Sprung rubber pads hold a plastering machine against the ceiling. This piece joins the two beams of the ceiling bracket and houses two of the pads. Datum: its upper surface, and the midpoint between the beams.

- The beams are 40 mm square, their facing sides 144 mm apart, tops level with the datum. Welded joints.
- Pad centres: 45 mm each side of the midpoint.
- Each pad sits on a steel cup, 30 mm outside, that moves 7 mm up and down and must be guided.
- An M6 stem hangs from each cup, is guided below, and carries a nut that stops the cup rising.
- Inside the cup stands a spring, 25 mm outside. Its foot must rest 38 mm below the datum.
- Spring load: 460 N braced, 650 N fully pressed.
- Water must be able to drain.

300 a year.

Each pad needs a guide above, a guide below and a floor for its spring. A square tube has all three: the top wall guides the cup, and the bottom wall carries the spring and guides the stem. With 40 × 40 × 2 tube the inside floor lies 38 mm down, where the spring wants it, and the section matches the beams for welding.

I saw it 144 mm long. The top holes are 30.5 mm, a loose fit for the 30 mm cup so that dust doesn't jam it. The bottom holes are 6.6 mm, and the stem's nut pulls up against that wall.

The big holes leave only 9.5 mm of the top wall's width. It still holds: 650 N acts 27 mm from each end, 17.5 N m, which is about 11 MPa. The floor under a spring works harder: half the load, 325 N, acts about 13 mm from each side wall, and 4.2 N m over some 55 mm of the 2 mm wall is about 115 MPa, half of what S235 yields at. Mild steel S235 suits the welding and the powder coat.

Water leaves past the stems only while the pads are braced. Off the ceiling, each spring still pulls its nut against the bottom wall with about 270 N, which shuts the hole. So a third 6.6 mm hole in the bottom wall, midway between the pads, is the drain. No nut covers it, and water from the tube's ends reaches it past the springs, which leave 5.5 mm at each side.

CAD program (CadQuery, mm):

```python
"""Pad rung. Guides two pads: their cups in its top wall, their stems in its bottom one.
The origin is the tube's centre, 20 below the brief's datum; y runs along the tube, z up."""

import cadquery as cq

SIDES = (-1, 1)  # the two pads, one each way from the middle
WALL = 2  # wall of the frame tubes
CLEAR = {3: 3.4, 4: 4.5, 5: 5.5, 6: 6.6, 8: 9, 10: 11}
PLUMB = 50
BEAM = 40
BLOCK_LENGTH = 44
RUNG_LENGTH = BLOCK_LENGTH + 2 * PLUMB
PAD_Y = 45
CUP_D = 30


def box_tube(w, h, length, wall=WALL):
    """Rectangular tube along y, centred on the origin."""
    bore = (
        cq.Workplane("XY")
        .box(w - 2 * wall, length, h - 2 * wall)
        .edges("|Y")
        .fillet(wall)
    )
    return cq.Workplane("XY").box(w, length, h).edges("|Y").fillet(2 * wall).cut(bore)


pads = [(0, s * PAD_Y) for s in SIDES]

result = (
    box_tube(BEAM, BEAM, RUNG_LENGTH)
    .copyWorkplane(cq.Workplane("XY", origin=(0, 0, BEAM / 2)))
    .pushPoints(pads)
    .circle((CUP_D + 0.5) / 2)
    .cutBlind(-WALL)
    .copyWorkplane(cq.Workplane("XY", origin=(0, 0, -BEAM / 2)))
    .pushPoints(pads + [(0, 0)])  # drain in the middle, as the nuts shut the stems' holes
    .circle(CLEAR[6] / 2)
    .cutBlind(WALL)
)
```
